The laser cell's warning and rating labels need a flat field of 200 x 140 mm that faces forward, high on the robot's elbow. It is held by a steel upright with three M4 threads in a level row, 20 mm apart, in metal 6.35 mm thick. From the middle thread the upright's face spans 46 mm to the left and 80 mm to the right, up to 16 mm above the row; above that a tongue 40 mm wide, centred 16 mm to the right, rises to 144 mm. A wire conduit passes 109 mm to the right, so nothing may reach that far. The arm swings fast and people work round it: the part should be light, with no raw edge at its sides. 150 pieces a year.

Labels need a flat face and carry no load, so 1.9 mm DC01 sheet is enough, laser-cut, folded and powder-coated. The plate weighs about 0.7 kg.

It is 242 mm wide and 166 mm high. The screws sit 10 mm above the lower edge, which leaves about 150 mm of clear height for the labels. The conduit limits the right side, so the plate ends 86 mm from the middle screw there and reaches 156 mm to the left.

That left part hangs free beyond the upright. A 16 mm lip folded back along each side keeps the edge straight and turns the raw edge away from people. The tongue behind backs the plate almost to its top, so one row of three M4 screws at the bottom is enough.

The model, in build123d:

```python
"""Mast plate, the label plate on the upright. The origin is on the elbow's axis: x runs to the right as seen from the front, y backward, z up.
The upright's middle thread starts at (-16, -134.85, 424)."""

import functools
import math
from build123d import *

CUT = Mode.SUBTRACT
PITCH = {3: 0.5, 4: 0.7, 5: 0.8, 6: 1, 8: 1.25, 10: 1.5, 12: 1.75, 16: 2}
TAP_DRILL = {3: 2.5, 4: 3.3, 5: 4.2, 6: 5, 8: 6.8, 10: 8.5, 12: 10.2, 16: 14}
CLEARANCE = {3: 3.4, 4: 4.5, 4.2: 4.8, 5: 5.5, 6: 6.6, 8: 9, 10: 11, 12: 13.5, 16: 17.5}
COUNTERBORE = {3: 6.5, 4: 8.2, 5: 10.5, 6: 11.5, 8: 15, 10: 18, 16: 30}
CAP_HEAD = {3: (5.5, 2.5), 4: (7, 3), 5: (8.5, 4), 6: (10, 5), 8: (13, 6), 10: (16, 8), 12: (18, 10), 16: (24, 14)}  # ISO 4762: head, key
BUTTON_HEAD = {3: (5.7, 1.65, 2), 4: (7.6, 2.2, 2.5), 4.2: (8, 3.1, 2.5), 5: (9.5, 2.75, 3), 6: (10.5, 3.3, 4),
               8: (14, 4.4, 5)}  # ISO 7380 and pan heads: head, height, key
WASHER = {8: (16, 8.4, 1.6), 10: (20, 10.5, 2)}  # ISO 7089: outside, bore, thickness
TAPPING_PILOT = 3.3         # for ST4.2 screws in sheet
MAST_D = 25
MAST_Y = -116
MAST_FOOT_T = 6.35
MAST_PLATE, MAST_PLATE_T, MAST_PLATE_LIP = (-172, 64, 414, 580), 1.9, 16


def facing(origin, normal):
    """The plane at origin whose z is that main axis. Its (u, v) are (y, z), (x, z) or (x, y); v turns round with the normal."""
    x_dir = (0, 1, 0) if normal[0] else (1, 0, 0)
    return Plane(origin=origin, x_dir=x_dir, z_dir=normal)


NY = (0, -1, 0)


def polar(r, angle):
    return r * math.cos(math.radians(angle)), r * math.sin(math.radians(angle))


def wrap(circles, grow=0.0):
    """The face inside a band that runs anticlockwise round circles (u, v, r); r < 0 is a hollow corner."""
    circles = [(Vector(u, v), r + grow) for u, v, r in circles]
    runs = []
    for (a, ra), (b, rb) in zip(circles, circles[1:] + circles[:1]):
        way = math.atan2((b - a).Y, (b - a).X) - math.acos(max(-1, min(1, (ra - rb) / (b - a).length)))
        out = Vector(math.cos(way), math.sin(way))
        runs.append((a + out * ra, b + out * rb, way))
    edges = []
    for (centre, r), (_, start, before), (end, far, after) in zip(circles, runs[-1:] + runs, runs):
        if (end - start).length > 1e-6:
            half = before + ((after - before) % math.tau / 2 if r > 0 else -((before - after) % math.tau) / 2)
            edges.append(Edge.make_three_point_arc(start, centre + Vector(math.cos(half), math.sin(half)) * r, end))
        if (far - end).length > 1e-6:
            edges.append(Edge.make_line(end, far))
    return Face(Wire(edges))


def corners(points):
    """The circles that round a polygon's corners (u, v) or (u, v, r)."""
    if sum(a[0] * b[1] - a[1] * b[0] for a, b in zip(points, points[1:] + points[:1])) < 0:
        points = points[::-1]
    circles = []
    for a, p, b in zip(points[-1:] + points, points, points[1:] + points[:1]):
        here, r = Vector(*p[:2]), p[2] if len(p) > 2 else 0
        back, on = (Vector(*a[:2]) - here).normalized(), (Vector(*b[:2]) - here).normalized()
        centre = here + (back + on) * (r / abs(back.cross(on).Z)) if r else here
        circles.append((centre.X, centre.Y, r if on.cross(back).Z > 0 else -r))
    return circles


def outline(points, grow=0.0):
    return wrap(corners(points), grow)


def hexagon(flats):
    return outline([polar(flats / math.sqrt(3), 60 * k) for k in range(6)])


def prism(sketch, low, high, plane=Plane.XY, mode=Mode.ADD):
    """Extrudes a face, a list of faces or a polygon between two heights over the plane."""
    faces = [sketch] if isinstance(sketch, Face) else sketch if isinstance(sketch[0], Face) else [outline(sketch)]
    extrude([plane.offset(low) * face for face in faces], amount=high - low, dir=plane.z_dir, mode=mode)


def spun(profile, plane=Plane.XY):
    return plane * Solid.revolve(Plane.XZ * outline(profile), 360, Axis.Z)


def turned(profile, plane=Plane.XY, mode=Mode.ADD):
    """Revolves a profile (r, z) about the plane's z."""
    add(spun(profile, plane), mode=mode)


def stepped(steps, bore=0):
    """The profile of a stack of rounds (d, from, to)."""
    return [(bore / 2, steps[0][1]), *((d / 2, z) for d, *ends in steps for z in ends), (bore / 2, steps[-1][2])]


def on(plane, spot):
    return Plane(origin=plane.from_local_coords((*spot, 0)), x_dir=plane.x_dir, z_dir=plane.z_dir)


def drilled(plane, spots, d, depth, above=0, point=False):
    """Holes down from the plane; a blind one ends in the drill's point."""
    profile = [(0, above), (d / 2, above), (d / 2, -depth), (0, -depth - 0.3 * d * point)]
    add([spun(profile, on(plane, spot)) for spot in spots], mode=CUT)


def tapped(plane, spots, d, depth, above=0):
    """Blind threads at the major diameter, over their tap-drill holes."""
    core, floor = TAP_DRILL[d] / 2, depth + 2.5 * PITCH[d]
    profile = [(0, above), (d / 2, above), (d / 2, -depth), (core, -depth), (core, -floor), (0, -floor - 0.6 * core)]
    add([spun(profile, on(plane, spot)) for spot in spots], mode=CUT)


def bent(points, t, r=None):
    """The section of a sheet that is folded along a line of corners and lies to the left of it."""
    r, line = r or t, [Vector(*p) for p in points]
    ways = [(b - a).normalized() for a, b in zip(line, line[1:])]
    near, far = [], []
    for p, a, b in zip(line, ways[:1] + ways, ways + ways[-1:]):
        turn = a.cross(b).Z
        q = p + Vector(-(a + b).Y, (a + b).X) * (t / (1 + a.dot(b)))
        radii = (0, 0) if abs(turn) < 1e-9 else (r + t, r) if turn > 0 else (r, r + t)
        near.append((p.X, p.Y, radii[0]))
        far.append((q.X, q.Y, radii[1]))
    return outline(near + far[::-1])


class Screws:
    """Equal screws whose heads, or washers, bear on the plane; they clamp grip, and their thread starts there."""

    def __init__(self, d, length, plane, spots, grip, standard="ISO4762", washers=False):
        self.d, self.length, self.plane, self.spots, self.grip, self.standard = d, length, plane, spots, grip, standard
        self.lift, self.seat_d = (WASHER[d][2], WASHER[d][0] + 1) if washers else (0, COUNTERBORE.get(d))
        self.depth = math.ceil(length - grip + 2 * PITCH.get(d, 0))
        self.bought = f"TAPPING {d}x{length}" if standard == "TAPPING" else f"{standard} M{d}x{length}"

    def clear(self, sunk=0):
        drilled(self.plane, self.spots, CLEARANCE[self.d], self.grip)
        if sunk:
            drilled(self.plane, self.spots, self.seat_d, 0, above=sunk)

    def tap(self, through=0):
        start = self.plane.offset(-self.grip)
        if through:
            drilled(start, self.spots, TAPPING_PILOT if self.standard == "TAPPING" else self.d, through)
        else:
            tapped(start, self.spots, self.d, self.depth)

    def copies(self, frame):
        return [frame * on(self.plane.offset(self.lift), spot).location * make_screw(self.standard, self.d, self.length) for spot in self.spots]

    def washers(self, frame):
        return [frame * on(self.plane, spot).location * make_tube(*WASHER[self.d]) for spot in self.spots]


@functools.cache
def make_screw(standard, d, length):
    with BuildPart() as screw:
        shank = [(0, -length), (d / 2 - 0.12 * d, -length), (d / 2, 0.12 * d - length), (d / 2, 0)]
        if standard == "ISO4762":
            (head, key), high = CAP_HEAD[d], d
            turned(shank + [(head / 2, 0), (head / 2, 0.9 * d), (head / 2 - 0.1 * d, d), (0, d)])
        else:
            head, high, key = BUTTON_HEAD[d]
            turned(shank + [(head / 2, 0), (head / 2, 0.4 * high), (0.3 * head, high), (0, high)])
        prism(hexagon(key), 0.45 * high, high, mode=CUT)
    return screw.part


@functools.cache
def make_tube(outside, bore, length):
    with BuildPart() as tube:
        turned(stepped([(outside, 0, length)], bore))
    return tube.part


FOOT_Y = MAST_Y - MAST_D / 2 - MAST_FOOT_T
MAST_PLATE_SCREWS = Screws(4, 8, facing((0, FOOT_Y - MAST_PLATE_T, 0), NY), [(x, MAST_PLATE[2] + 10) for x in (-36, -16, 4)], MAST_PLATE_T, "ISO7380")

left, right, low, high = MAST_PLATE
front = FOOT_Y - MAST_PLATE_T
with BuildPart() as plate:
    prism(bent([(left, front + MAST_PLATE_LIP), (left, front), (right + 6, front), (right + 6, front + MAST_PLATE_LIP)], MAST_PLATE_T), low, high)
    MAST_PLATE_SCREWS.clear()

result = plate.part
```
